**Tray stop for a robot gripper**
- The gripper slides under a baking tray until the tray's flat rear edge meets this part.
- Datum: the deck's upper face and the gripper's midline. The part stands across the deck's front, between two rails whose inner faces are 212 mm apart.
- The tray is 2 mm thick, with its underside 8 mm above the deck. The jaws open until their rear edge is 24 mm above the deck; the tray must not ride over the stop.
- A 12 mm probe on the midline, 9 mm above the deck, senses the tray's edge through the part.
- Two M6 mounting screws lie behind it, 17.7 mm each side of the midline and 15.3 mm above the deck. A driver must reach them from the front.
- Load: the tray's 63 N if the gripper tips. Washed wet.
- 50 a year.

Height comes from the open jaws. Their rear edge rises to 24 mm, so a bar 26 mm high catches the tray wherever it enters the gap. The bar fills the 212 mm between the rails and is welded to them and to the deck, so 63 N on its face is a small load for 5 mm plate.

I laser-cut it from 5052-H32, which welds well and resists washing once anodised. All its openings are cut in the same pass.

The probe gets a slot 13 mm wide, open at the bottom and 15.5 mm high, so no thin strip is left below it. Two 9 mm holes in line with the mounting screws let the driver through. Each leaves about 7.8 mm of metal beside the slot. The upper corners are rounded to 3 mm, where trays and hands touch them.

CAD program (build123d, mm):

```python
"""Stop bar. The origin is on the midline, 33 above the deck's upper face; y is up, and z runs from the bar's rear face toward the tray."""

import math
from build123d import *

FLANGE_CIRCLE = 50
DECK = -33
PLATE = 5
RAIL = 6
DRIVER_WAY = 9
CLAMP_X = 150
BAY = 76
STOP_BAR = 26
PROBE = 12
PROBE_Z = -24


def polar(radius, angle):
    return radius * math.cos(math.radians(angle)), radius * math.sin(math.radians(angle))


def ring(circle, count, half_step=False):
    return [polar(circle / 2, (k + 0.5 * half_step) * 360 / count) for k in range(count)]


def drill(*patterns):
    """Cuts hole patterns into the part that is being built."""
    for h in patterns:
        r = h.d / 2
        side = [(0, 0.5), (h.sink / 2, 0.5), (h.sink / 2, 0), (r, r - h.sink / 2)] if h.sink else [(0, 0.5), (r, 0.5)]
        side += [(r, -h.depth)]
        if h.kind == "tap" and not h.through:
            side += [(h.core / 2, -h.depth), (h.core / 2, -h.drilled)]
        side += [(0, side[-1][1] - (0 if h.through else 0.36 * side[-1][0]))]
        tool = Solid.revolve(Face(Wire.make_polygon([(x, 0, z) for x, z in side])), 360, Axis.Z)
        with Locations(*[Plane(at, z_dir=-Vector(way)) for at, way in h.mouths]):
            add(tool, mode=Mode.SUBTRACT)


def plate(outline, thickness, *patterns):
    with BuildPart() as piece:
        extrude(outline, amount=thickness, dir=(0, 0, 1))
        drill(*patterns)
    return piece.part


RAIL_X = (CLAMP_X - BAY / 2 - RAIL / 2, CLAMP_X + BAY / 2 + RAIL / 2)

with BuildSketch() as bar:
    with Locations((0, DECK)):
        Rectangle(2 * RAIL_X[0] - RAIL, STOP_BAR, align=(Align.CENTER, Align.MIN))
    fillet(bar.vertices().group_by(Axis.Y)[-1], 3)
    with Locations((0, DECK)):  # the probe looks through here
        SlotCenterToCenter(2 * (PROBE_Z - DECK), PROBE + 1, rotation=90, mode=Mode.SUBTRACT)
    with Locations(*ring(FLANGE_CIRCLE, 4, True)[2:]):
        Circle(DRIVER_WAY / 2, mode=Mode.SUBTRACT)

result = plate(bar.sketch, PLATE)
```
